When a sewer crawler reverses, a small camera at the back of its lamp shows the way; this part houses it. The lamp's rear face is the datum, forward positive. Its opening is 35.5 mm wide for 5 mm, then 34 mm for a further 15.5 mm. Two M3 set screws reach in from the lamp's flanks at 3 mm.

The camera module is 20 mm across for its first 6 mm, then 12 mm, and 17 mm long in all. Its face must touch a glass window, 23 mm across and 2 mm thick, and its 80 mm lead is folded up behind it. Outside is water at up to 1 bar, with no gas pressure inside. It gets knocked in the pipe. Annual quantity: 300.

The can is the hindmost part of the lamp and takes the knocks, so I turn it from 303 stainless.

The window drops into a 23.1 mm seat from outside, 2.2 mm deep with its glue. Water pressure then pushes it onto a 1.5 mm ledge. Behind it a 20.1 mm bore centres the module over 5.8 mm of its length, and further in the room opens to 28 mm for the lead. The body is 43 mm across and 42 mm long.

At the front, a short 35.5 mm collar centres the can in the lamp's mouth. The spigot then steps down to 34 mm, where the set screws bear. A 1.5 mm O-ring sits at 7.3 mm. On its way in, the wider mouth lets the ring pass the screw holes without being cut. Behind its groove the wall is 1.85 mm.

The part in CadQuery (millimetres):

```python
"""Rear camera can."""

import cadquery as cq

GLAND_W = 2.2
GLAND_H = 1.15
BOND = 0.2
FIT = 0.04
CAN_D = 43
CAN_L = 42
LAMP_WINDOW = 23
CAN_SPIGOT = 34
CAN_MOUTH = (35.5, 5)  # diameter, depth: the can's O-ring, 34.7 across, passes the set screws' holes untouched
REAR_LEDS = (20, 6)
PANE_T = 2
PANE_SEAT = PANE_T + BOND

CAN_RING_Z = 7.3
SPIGOT_D = CAN_SPIGOT - FIT
SPIGOT_L = 9.6

can = cq.Workplane("XY").circle(CAN_D / 2).extrude(-CAN_L).faces("<Z").edges().chamfer(1.5)
collar = cq.Workplane("XY").circle((CAN_MOUTH[0] - FIT) / 2).extrude(1.3).faces(">Z").edges().chamfer(0.2)
spigot = cq.Workplane("XY").circle(SPIGOT_D / 2).extrude(SPIGOT_L).faces(">Z").edges().chamfer(0.4)

# O-ring groove in the spigot, with its middle at CAN_RING_Z
root = round(2 * SPIGOT_D) / 2 - 2 * GLAND_H
gland = (
    cq.Workplane("XY", origin=(0, 0, CAN_RING_Z - GLAND_W / 2))
    .circle(CAN_D / 2)
    .circle(root / 2)
    .extrude(GLAND_W)
)

# Pane seat, opening for the LEDs, and the main bore
bottom = cq.Workplane("XY", origin=(0, 0, -CAN_L))
pane_seat = bottom.circle((LAMP_WINDOW + 0.1) / 2).extrude(PANE_SEAT)
led_opening = bottom.circle((REAR_LEDS[0] + 0.1) / 2).extrude(CAN_L)
bore = bottom.workplane(offset=10).circle(28 / 2).extrude(CAN_L - 10 + SPIGOT_L)

result = (
    can.union(collar)
    .union(spigot)
    .cut(gland)
    .cut(pane_seat)
    .cut(led_opening)
    .cut(bore)
)
```
